The hood of a machine that moves over flowers stops well above the stems. At each end a soft curtain has to close the gap to light and hands, yet let plants through unharmed.

- It hangs outside a rail about 1,300 mm long and 30 mm high. The line of screws lies 17 mm below the rail's top.
- A clamping strip, 22 mm high and centred on that line, presses it to the rail. Its three screws, 4.8 mm, are at the middle and 500 mm to either side.
- The lower edge should hang 230 to 290 mm below the screws.
- Stems that lean out pass along it at up to 390 mm/s and must be able to part it anywhere.
- Sun, damp and crop sprays, for years.
- 20 a year, with no money for moulds.

EPDM stands sun and damp well and comes as sheet, so the curtain is simply cut from 1.5 mm stock, 1,300 x 270 mm. No mould is needed.

To let a stem through anywhere, it is slit into 32 strips, each about 39 mm wide, with 2 mm gaps. The gaps are narrow enough to keep out most of the light, and a strip yields without pushing its neighbours.

The slits begin 30 mm below the screws. The clamp reaches down 11 mm, so 19 mm of uncut rubber is left below it, which keeps the strips in line and the piece whole while it is being fitted.

Above the screws there are 12 mm, enough to fill the clamp and stay within the rail; below them the strips hang 258 mm. Three 6.5 mm holes give the screws play, since rubber sheet never lies quite to length.

The curtain does not keep hands out: what yields to a stem yields to a hand, and the moving tools inside come within about 150 mm of it. So the hood's designer is asked for a safety scanner at each end, which stops the tools when anyone comes within 1,700 mm of the curtain. That is 640 mm for a person approaching at 1,600 mm/s during the 0.4 s that scanner and brakes take, plus 1,200 mm for an arm's reach, less the 150 mm. The scanner belongs on the hood, above the curtain, and looks out level over the flowers; there neither strips nor stems block its view, and the curtain keeps its shape. The machine must not run until both ends have theirs.

The part in FreeCAD (millimetres):

```python
"""End fringe."""

import FreeCAD as App
import Part
from FreeCAD import Vector

PANEL_HOLE = 6.5
HALF_D = 650  # half the curtain's length
FRINGE_H = 270
FRINGE_T = 1.5
SLIT, SLIT_PITCH, SLIT_TOP = 2, 40, 30
STRIP_Z = 258
END_FRINGE_SCREWS = (-500, 0, 500)


def outline(points, z=0):
    """A polygon."""
    corners = [Vector(px, py, z) for px, py in points]
    return Part.Face(Part.makePolygon(corners + corners[:1]))


def holes(d, points, z, depth):
    return [Part.makeCylinder(d / 2, depth, Vector(px, py, z)) for px, py in points]


x = (-HALF_D, HALF_D)
screws = END_FRINGE_SCREWS
drop = STRIP_Z

count, head = round((x[1] - x[0]) / SLIT_PITCH), FRINGE_H - STRIP_Z
slits = [(x[0] + (x[1] - x[0]) * k / count + s * SLIT / 2, y) for k in range(1, count) for s, y in ((-1, -drop), (-1, -SLIT_TOP), (1, -SLIT_TOP), (1, -drop))]
profile = outline([(x[0], head), (x[0], -drop), *slits, (x[1], -drop), (x[1], head)], -FRINGE_T / 2)
sheet = profile.extrude(Vector(0, 0, FRINGE_T))
sheet = sheet.cut(holes(PANEL_HOLE, [(at, 0) for at in screws], -FRINGE_T, 2 * FRINGE_T))

result = sheet
Part.show(result)
```
